A 14.96 mm shaft passes from room air into a vacuum chamber through a rubber ring in an open-ended bore. We need the piece that closes this bore and holds the ring in, 800 a year.

Positions are from the shaft axis and the floor of a round recess in the housing's end.

- Recess: 36 mm across, 2.5 mm deep. It breaks out through the housing's flat side face, 14 mm from the axis.
- Bore: 19.5 mm, running 10.5 mm inward from the recess floor; the first 1.5 mm is a flared lead-in. A 1 mm back-up ring lies at the bottom. The seal, of 3 mm cord, needs 4 mm of length above it.
- Threads: two M3 in the recess floor, 14 mm either side of the axis, on a line parallel to the side face.
- Load: room air pushes the seal outward at 0.101 MPa.
- Motion: the shaft turns back and forth through 29° and can sit 0.02 mm off centre. No metal may rub on it.
- An arm on the shaft sweeps past, at least 5.7 mm outside the recess floor.
- Surroundings: 0.01 mbar, 10 to 60 °C.

The seal needs a firm end wall that never touches the shaft. The load is small: air on the ring between bore and shaft gives 123 mm² x 0.101 MPa = 12 N, shared by two M3 screws. A 2.5 mm disc of 6061-T6 is ample and ends flush with the housing.

A spigot reaches 5.5 mm into the bore: 10.5 less 1 for the back-up ring and 4 for the seal. At 19.35 mm diameter it also centres the cap, within 0.075 mm. The 15.5 mm hole clears the shaft by 0.27 mm all round, more than the 0.095 mm that cap and shaft can be off centre together. Spigot and hole are turned in one chucking, so they stay concentric.

The screw heads sink 1 mm into counterbores. A 2.4 mm pan head then ends 3.9 mm above the recess floor, at least 1.8 mm short of the arm.

A full 35.5 mm disc would stick out 3.75 mm past the housing's side face, so one side is milled flat, 12.7 mm from the axis. The cap is then hard anodised and cleaned for vacuum.

The model, in build123d:

```python
"""Seal cap."""

from build123d import *

END_Y = 68
CLEAR = {3: 3.4, 4: 4.5, 5: 5.5, 6: 6.6}  # ISO 273 clearance holes
GLAND_D = 19.5
GLAND_Y = 55
GLAND_W = 4
BACKUP_T = 1
CAP_D = 35.5
CAP_T = 2.5
CAP_FLAT = 12.7
CAP_BORE = 15.5
CAP_SCREW_R, CAP_SINK_D, CAP_SINK = 14, 6.4, 1
CAP_Y = END_Y - CAP_T
SPIGOT_D, SPIGOT_L = GLAND_D - 0.15, CAP_Y - GLAND_Y - BACKUP_T - GLAND_W
LOW, HIGH = (Align.CENTER, Align.CENTER, Align.MIN), (Align.CENTER, Align.CENTER, Align.MAX)

with BuildPart() as cap:
    Cylinder(CAP_D / 2, CAP_T, align=LOW)
    Cylinder(SPIGOT_D / 2, SPIGOT_L, align=HIGH)
    split(bisect_by=Plane.YZ.offset(CAP_FLAT), keep=Keep.BOTTOM)
    Hole(CAP_BORE / 2)
    with Locations((0, 0, CAP_T)):
        with PolarLocations(CAP_SCREW_R, 2, 90):
            CounterBoreHole(CLEAR[3] / 2, CAP_SINK_D / 2, CAP_SINK)

result = cap.part
```
